This is the base of a 567 g walking combat robot with a spinning ring weapon; two are needed a year, and with cover and motor blocks it may weigh 140 g. From the centre of its underside, x forward and z up: three 7 × 22 × 7 mm bearings stand at radius 69, at 90°, 180° and 270°, lower faces at z = 14, on 6.97 mm axles reaching down to z = 2.2. The weapon motor's 26 mm base sits at x = 56, z = 5, and its gear centres must hold. The ring's tooth tips run at radius 76 and may move inward 0.4 mm at the front before the gears wedge. Feet sweep 70 × 15 mm upright areas centred at y = ±34; their idle shafts lie at z = 17.5, x = −13 left and +13 right. The cover rests at z = 30. The floor also carries a 16 × 62 × 21 mm battery, centred at x = −48, y = −15; two 16 mm gearmotors along y at z = 17.5, x = +13 left and −13 right, their 20 × 22 mm blocks centred at y = +2 and −2; two controllers on edge along y, 27 × 15 × 2.5 mm and 26 × 12 × 1 mm, their backs at x = 26.3 and −30.7; a 12.7 × 12.7 × 6.35 mm switch at x = −35.2, y = −12.2; and the power board behind the left feet, its underside at z = 4.2. One roller may see 2 kN, and the front a 300 N blow.

At two a year, a filament print needs no tooling and can be mostly hollow. PETG is tough enough for blows, and the floor prints flat on the bed with thin skins and light infill.

The floor is a 150 mm disc, 5 mm thick, leaving 1 mm to the ring's teeth. Two slots, 78.5 × 16 mm, pass the feet. Eight rim blocks and four posts, all 25 mm high, carry the cover; the posts also hold the idle shafts' bushes.

Each axle has a blind seat 11.8 mm deep. At 1 kN, half a roller's load, mean pressure is 1,000/(7 × 11.8) = 12 MPa. Solid PETG, which yields at about 45 MPa, bears that; light infill does not, so the three roller bosses must be printed solid, down through the floor. A 26.05 mm collar locates the motor, stiffened by ribs 1.6 mm thick. Collar and seats are milled in one set-up, so printing error does not reach the gear mesh.

Three crowned pads stand 0.25 mm from the ring's tooth tips at the front. They stop the ring after 0.25 to 0.32 mm, before the gears wedge. The pads will wear.

CAD program (CadQuery, mm):

```python
"""Chassis."""

import math
import cadquery as cq

HEIGHT = 35  # ring, and chassis over its cover
PLATE = 5  # floor and cover
MID = HEIGHT / 2  # camshafts and rollers
DECK = HEIGHT - PLATE  # underside of the cover
LEAD_IN = 0.4
LAYER = 0.2
MODULE = 1
RING_TEETH = 154
PINION_TEETH = 42
PINION_X = MODULE * (RING_TEETH - PINION_TEETH) / 2
BEARING_D = 22
BEARING_W = 7
ROLLER_R = 69
ROLLER_ANGLES = (90, 180, 270)
LAND_D, LAND_H = 11, 0.6  # touches the inner ring only
AXLE_L = 30
AXLE_SEAT_D = 7.1
AXLE_FLOAT = 0.6
CHASSIS_R = 75
RIM_R = 65
RIM_SPAN = 15
RIM_ANGLES = (37.5, 67.5, 112.5, 157.5, -157.5, -112.5, -67.5, -37.5)
RIM_SCREW_R = 70
SLOT_L, SLOT_W, SLOT_R = 80, 16, 3
POST_L, POST_T = 16, 5
POST_HEAD = 6  # wall round the insert, flush with the slot
POCKET = 1  # locates each motor block
FIT = 0.2  # a side, in printed pockets
BUMP_GAP, BUMP_LEAD_IN = 0.25, 1
RING_TIP_R = MODULE * (RING_TEETH / 2 - 1)
BUMPS = [(0, 70, 0, PLATE), (RIM_ANGLES[0], 32, DECK - 8, DECK), (RIM_ANGLES[-1], 32, DECK - 8, DECK)]  # angle, crown's radius, from and to what height
POD_Y = 34
SHAFT_X = 13  # left feet: driven shaft at +, idle shaft at -; right feet: the other way round
OUTER_BUSH, INNER_BUSH = (4.05, 5.5, 4, 9.5), (3.03, 4.5, 5, 7.5)  # bore as pressed in, outside, length, flange
BUSH_SINK = 0.4
GEARBOX_D = 16
GEARMOTOR_Y = POD_Y - SLOT_W / 2  # the gearbox's face
BLOCK_W, BLOCK_L, BLOCK_Y = 20, 22, 2
BLOCK_SCREW_X = 7.3
SADDLE_T = 4.6
SADDLE_BACK = 0.4
SADDLE_PLAY = 0.1
MOTOR_HOLES = [(8, 0), (-8, 0), (0, 9.5), (0, -9.5)]  # the 16 and 19 cross of 28 mm outrunners
MOTOR_RELIEF_D = 6
VENT_D, VENT_R, VENT_ANGLE = 5, 10.2, 45  # cooling air for the windings, through floor and motor base
COLLAR_BORE, COLLAR_W, COLLAR_H = 26.05, 2.4, 3.6  # register for the motor's base, bored with the axle seats: it sets the mesh
COLLAR_NOTCH = 6.4  # for the phase leads
MOTOR_RIBS = [(49, 44), (61, 37)]  # x, and the y at which each runs into the front rim blocks
MOTOR_RIB_T, MOTOR_RIB_H = 1.6, 6.5
TAPPING_HOLE_D, TAPPING_SINK_D = 2.6, 4.8
SINK = 2
M3_HOLE_D, M3_SINK_D = 3.3, 6.4
M2_HOLE_D = 2.4
SMALL_INSERT_D, SMALL_INSERT_HOLE_L, SCREW_HOLE_L = 3, 5, 8.5  # the cover comes off for every charge, so its screws run in brass
BATTERY_AT = (-48, -15)
BATTERY_W = 16
BATTERY_L = 62
BAY_W, BAY_L, BAY_SIDE_T, BAY_END_T = BATTERY_W + 0.6, BATTERY_L + 1, 1.2, 1.7
BAY_FRONT = BATTERY_AT[0] + BAY_W / 2 + BAY_SIDE_T
BAY_BACK = BATTERY_AT[0] - BAY_W / 2 - BAY_SIDE_T
GATE_W = 18  # lets the rear roller in; a tongue on the cover shuts it
LEAD_NOTCH_W, LEAD_NOTCH_H = 4, 11
ESC_AT, ESC_L, ESC_H, ESC_T = (26.3, -3.5), 27, 15, 2.5
RADIO_AT, RADIO_L, RADIO_H, RADIO_T = (-30.7, -4.4), 26, 12, 1
CONTROLLERS = [(ESC_AT, ESC_L, ESC_H, ESC_T), (RADIO_AT, RADIO_L, RADIO_H, RADIO_T)]
GUIDE_T, GUIDE_H, GUIDE_GRIP, GUIDE_PLAY = 1.6, 6, 1.3, 0.15
SWITCH_T, SWITCH_W = 6.35, 12.7
SWITCH_AT = (BAY_FRONT + GUIDE_PLAY + SWITCH_T / 2, -12.2)
SWITCH_Z = DECK - 0.1 - SWITCH_W
SWITCH_POCKET = 3
BOARD_AT = (-48.5, 22.3)
BOARD_Z = 4.2
BOARD_R = 1
BOARD_OUTLINE = [(-7.3, -3.5), (13.5, -3.5), (13.5, 2.5), (7.3, 2.5), (7.3, 33.7), (3.5, 33.7), (-7.3, 23.7)]
BOARD_PLAY, BOARD_WELL_Z, BOARD_BOSS_D = 0.3, 2, 9
GUARD_RETURN = 6  # stiffens the guard
BOARD_HOLES = [(10.2, -0.5), (4, 29.3)]
PH = (5.9, 4.8, 7.6)
UP = (True, True, False)


def polar(r, angle):
    return r * math.cos(math.radians(angle)), r * math.sin(math.radians(angle))


def both_pods(points):
    """The left pod's places, and the right pod's."""
    return [(side * x, side * y) for side in (1, -1) for x, y in points]


def on_board(point):
    return BOARD_AT[0] + point[0], BOARD_AT[1] + point[1]


ROLLERS = [polar(ROLLER_R, a) for a in ROLLER_ANGLES]
RIM_SCREWS = [polar(RIM_SCREW_R, a) for a in RIM_ANGLES]
SLOTS = both_pods([(0, POD_Y)])
POSTS = both_pods([(-SHAFT_X, POD_Y + way * (SLOT_W + POST_T) / 2) for way in (-1, 1)])
POST_SCREWS = both_pods([(-SHAFT_X, POD_Y + way * (SLOT_W + POST_HEAD) / 2) for way in (-1, 1)])
SADDLES = both_pods([(SHAFT_X, GEARMOTOR_Y - SADDLE_BACK - SADDLE_T / 2)])
BLOCKS = both_pods([(SHAFT_X, BLOCK_Y)])
BLOCK_SCREWS = both_pods([(SHAFT_X + way * BLOCK_SCREW_X, BLOCK_Y) for way in (-1, 1)])
MOTOR_SCREWS = [(PINION_X + x, y) for x, y in MOTOR_HOLES]
BOARD_SCREWS = [on_board(p) for p in BOARD_HOLES]
SEAT_DEPTH = (AXLE_L + AXLE_FLOAT - BEARING_W) / 2
LOWER_LAND = MID - BEARING_W / 2


def level(z):
    return cq.Workplane("XY", origin=(0, 0, z))


def copies(part, points, z=0):
    """The part at each of the points, at height z."""
    return level(z).pushPoints(points).eachpoint(lambda loc: part.val().moved(loc), True)


def floor_plate():
    """The floor, with the slots for the feet."""
    slots = level(0).pushPoints(SLOTS).rect(SLOT_L, SLOT_W).extrude(PLATE).edges("|Z").fillet(SLOT_R)
    return level(0).circle(CHASSIS_R).extrude(PLATE).cut(slots)


def roller_bosses(height):
    return (
        level(0).pushPoints(ROLLERS).circle(BEARING_D / 2).extrude(height)
        .intersect(level(0).circle(CHASSIS_R).extrude(height))
    )


def board_well():
    outline = cq.Wire.makePolygon([cq.Vector(*on_board(p), BOARD_WELL_Z) for p in BOARD_OUTLINE], close=True)
    outline = outline.fillet2D(BOARD_R, outline.Vertices())
    return cq.Workplane(obj=outline).toPending().offset2D(BOARD_PLAY).extrude(PLATE - BOARD_WELL_Z)


def bump_pad(crown_r, height):
    """What stands proud of the chassis's rim on +x, led in from above and below."""
    crown = (
        level(0).circle(crown_r).extrude(height)
        .edges("%CIRCLE").chamfer(BUMP_LEAD_IN)
        .rotate((0, 0, 0), (0, 0, 1), 180)
        .translate((RING_TIP_R - BUMP_GAP - crown_r, 0, 0))
    )
    return crown.cut(level(0).circle(CHASSIS_R).extrude(height).rotate((0, 0, 0), (0, 0, 1), 180))


def saddle():
    """Stands on z = 0, under a gearbox that lies along y."""
    r, top = (GEARBOX_D + SADDLE_PLAY) / 2, MID - PLATE
    return (
        cq.Workplane("XZ", origin=(0, SADDLE_T / 2, 0))
        .moveTo(-BLOCK_W / 2, 0)
        .lineTo(BLOCK_W / 2, 0)
        .lineTo(BLOCK_W / 2, top)
        .lineTo(r, top)
        .threePointArc((0, top - r), (-r, top))
        .lineTo(-BLOCK_W / 2, top)
        .close()
        .extrude(SADDLE_T)
        .edges(cq.selectors.BoxSelector((-r - 0.1, -0.1, top - 0.1), (r + 0.1, 0.1, top + 0.1)))
        .chamfer(LEAD_IN)
    )


def guides(length, thickness):
    """Two slotted blocks on z = 0, round the ends of a board that stands along y."""
    width, span = thickness + 2 * GUIDE_PLAY, length + 2 * GUIDE_PLAY
    blocks = (
        level(0).box(width + 2 * GUIDE_T, span + 2 * GUIDE_T, GUIDE_H, centered=UP)
        .cut(level(0).box(width, span, GUIDE_H, centered=UP))
    )
    blocks = blocks.newObject(blocks.faces(">Z").val().innerWires()[0].Edges()).chamfer(LEAD_IN)
    return blocks.cut(level(0).box(width + 2 * GUIDE_T, length - 2 * GUIDE_GRIP, GUIDE_H, centered=UP))


def axle_seat():
    """The room of a blind seat for a roller axle, from its mouth on z = 0 down."""
    r = AXLE_SEAT_D / 2
    return (
        cq.Workplane("XZ")
        .polyline([(0, 0), (r + LEAD_IN, 0), (r, -LEAD_IN), (r, -SEAT_DEPTH), (0, -SEAT_DEPTH)])
        .close()
        .revolve(360, (0, 0, 0), (0, 1, 0))
    )


def sunk_hole(d, sink_d):
    """The room of a screw hole through the floor, counterbored from below. One layer bridges the counterbore beside the hole."""
    return (
        level(0).box(sink_d, d + FIT, SINK + LAYER, centered=UP)
        .intersect(level(0).circle(sink_d / 2).extrude(PLATE))
        .union(level(0).circle(sink_d / 2).extrude(SINK))
        .union(level(0).circle(d / 2).extrude(PLATE))
    )


chassis = floor_plate()

# rim blocks and posts carry the cover
supports = level(PLATE)
for a in RIM_ANGLES:
    start, end = a - RIM_SPAN / 2, a + RIM_SPAN / 2
    supports = (
        supports.moveTo(*polar(RIM_R, start))
        .lineTo(*polar(CHASSIS_R, start))
        .threePointArc(polar(CHASSIS_R, a), polar(CHASSIS_R, end))
        .lineTo(*polar(RIM_R, end))
        .threePointArc(polar(RIM_R, a), polar(RIM_R, start))
        .close()
    )
chassis = chassis.union(supports.pushPoints(POSTS).rect(POST_L, POST_T).extrude(DECK - PLATE))
heads = (
    level(DECK).pushPoints(POST_SCREWS).rect(POST_HEAD, POST_HEAD).extrude(-POST_HEAD)
    .faces("<Z").edges().chamfer(POST_HEAD - POST_T)
)
chassis = (
    chassis.union(heads)
    .copyWorkplane(level(DECK))
    .pushPoints(RIM_SCREWS + POST_SCREWS)
    .cboreHole(M2_HOLE_D, SMALL_INSERT_D, SMALL_INSERT_HOLE_L, SCREW_HOLE_L)
)
for angle, crown_r, low, high in BUMPS:
    chassis = chassis.union(bump_pad(crown_r, high - low).rotate((0, 0, 0), (0, 0, 1), angle).translate((0, 0, low)))

# Rollers
chassis = (
    chassis.union(roller_bosses(LOWER_LAND - LAND_H))
    .union(level(LOWER_LAND).pushPoints(ROLLERS).circle(LAND_D / 2).extrude(-LAND_H))
    .cut(copies(axle_seat(), ROLLERS, LOWER_LAND))
)

# Seats of the flanged bushes, sunk into the faces toward the feet
for way, (_, outside, _, flange) in ((-1, INNER_BUSH), (1, OUTER_BUSH)):
    mouth = (-SHAFT_X, POD_Y + way * SLOT_W / 2, MID)
    seat = (
        cq.Workplane("XZ", origin=mouth).circle(outside / 2).extrude(-way * (POST_T + 1))
        .union(cq.Workplane("XZ", origin=mouth).circle(flange / 2 + FIT).extrude(-way * BUSH_SINK))
    )
    chassis = chassis.cut(seat).cut(seat.rotate((0, 0, 0), (0, 0, 1), 180))

# Gearmotors
chassis = (
    chassis.cut(level(PLATE).pushPoints(BLOCKS).rect(BLOCK_W + 2 * FIT, BLOCK_L + 2 * FIT).extrude(-POCKET))
    .cut(copies(sunk_hole(TAPPING_HOLE_D, TAPPING_SINK_D), BLOCK_SCREWS))
    .union(copies(saddle(), SADDLES, PLATE))
)

# Weapon motor
motor_base = (PINION_X, 0, PLATE)
collar_r = COLLAR_BORE / 2 + COLLAR_W
ribs = level(PLATE)
for x, reach in MOTOR_RIBS:
    ribs = ribs.moveTo(x, 0).rect(MOTOR_RIB_T, 2 * reach)
ribs = ribs.extrude(MOTOR_RIB_H).cut(cq.Workplane("XY", origin=motor_base).circle(collar_r).extrude(MOTOR_RIB_H))
collar = (
    cq.Workplane("XY", origin=motor_base).circle(collar_r).circle(COLLAR_BORE / 2).extrude(COLLAR_H)
    .faces(">Z").edges(cq.selectors.RadiusNthSelector(0)).chamfer(LEAD_IN)
    .cut(
        cq.Workplane("XY", origin=(PINION_X - collar_r - 1, 0, PLATE))
        .box(collar_r + 1, COLLAR_NOTCH, COLLAR_H, centered=(False, True, False))
    )
)
chassis = (
    chassis.union(ribs)
    .union(collar)
    .copyWorkplane(cq.Workplane("XY", origin=motor_base))
    .pushPoints([(0, 0)])
    .hole(MOTOR_RELIEF_D, PLATE)
    .pushPoints([polar(VENT_R, VENT_ANGLE + 90 * i) for i in range(4)])
    .hole(VENT_D, PLATE)
    .cut(copies(sunk_hole(M3_HOLE_D, M3_SINK_D), MOTOR_SCREWS))
)

# Battery bay, and the guard between the left feet and the power board; the floor is shut behind both
chassis = chassis.union(
    level(0).pushPoints([(BAY_FRONT - SLOT_R / 2, y) for _, y in SLOTS]).rect(SLOT_R, SLOT_W).extrude(PLATE)
)
bay = (
    cq.Workplane("XY", origin=(*BATTERY_AT, PLATE))
    .rect(BAY_W + 2 * BAY_SIDE_T, BAY_L + 2 * BAY_END_T)
    .extrude(DECK - PLATE)
    .edges("|Z")
    .fillet(BAY_END_T)
    .cut(cq.Workplane("XY", origin=(*BATTERY_AT, PLATE)).rect(BAY_W, BAY_L).extrude(DECK - PLATE))
)
guard_x, guard_y = BAY_FRONT - BAY_SIDE_T, POD_Y + SLOT_W / 2
guard = (
    level(PLATE)
    .polyline([
        (guard_x, guard_y - SLOT_W),
        (BAY_FRONT, guard_y - SLOT_W),
        (BAY_FRONT, guard_y),
        (guard_x + GUARD_RETURN, guard_y),
        (guard_x + GUARD_RETURN, guard_y + BAY_SIDE_T),
        (guard_x, guard_y + BAY_SIDE_T),
    ])
    .close()
    .extrude(DECK - PLATE)
)
gate = (
    level(DECK).moveTo(BAY_BACK + BAY_SIDE_T / 2, 0)
    .rect(BAY_SIDE_T, GATE_W)
    .extrude(-(DECK - LOWER_LAND + LAND_H))
)
lead_notch = (
    level(DECK).moveTo(BAY_BACK + BAY_SIDE_T + LEAD_NOTCH_W / 2, BATTERY_AT[1] + (BAY_L + BAY_END_T) / 2)
    .rect(LEAD_NOTCH_W, BAY_END_T)
    .extrude(-LEAD_NOTCH_H)
)
chassis = chassis.union(bay).union(guard).cut(gate).cut(lead_notch)

# Well of the power board, guides of the controllers and pedestal of the switch
chassis = (
    chassis.cut(board_well())
    .union(level(BOARD_WELL_Z).pushPoints(BOARD_SCREWS).circle(BOARD_BOSS_D / 2).extrude(BOARD_Z - BOARD_WELL_Z))
    .cut(level(0).pushPoints(BOARD_SCREWS).circle(SMALL_INSERT_D / 2).extrude(BOARD_Z))
)
for (x, y), length, _, thickness in CONTROLLERS:
    chassis = chassis.union(guides(length, thickness).translate((x + thickness / 2, y, PLATE)))
socket_room = (  # room for the gearmotors' sockets
    cq.Workplane("XY", origin=(RADIO_AT[0] + FIT - PH[1], RADIO_AT[1] + RADIO_L / 2, PLATE))
    .box(PH[1], PH[2], GUIDE_H, centered=(False, True, False))
)
pedestal = (
    cq.Workplane("XY", origin=(BAY_FRONT, SWITCH_AT[1], PLATE))
    .box(RADIO_AT[0] - GUIDE_PLAY - BAY_FRONT, SWITCH_W + 2 * (GUIDE_PLAY + GUIDE_T), SWITCH_Z + SWITCH_POCKET - PLATE,
         centered=(False, True, False))
)
switch_pocket = (
    cq.Workplane("XY", origin=(*SWITCH_AT, SWITCH_Z))
    .box(SWITCH_T + 2 * GUIDE_PLAY, SWITCH_W + 2 * GUIDE_PLAY, SWITCH_POCKET, centered=UP)
)
chassis = chassis.cut(socket_room).union(pedestal).cut(switch_pocket)

result = chassis
```
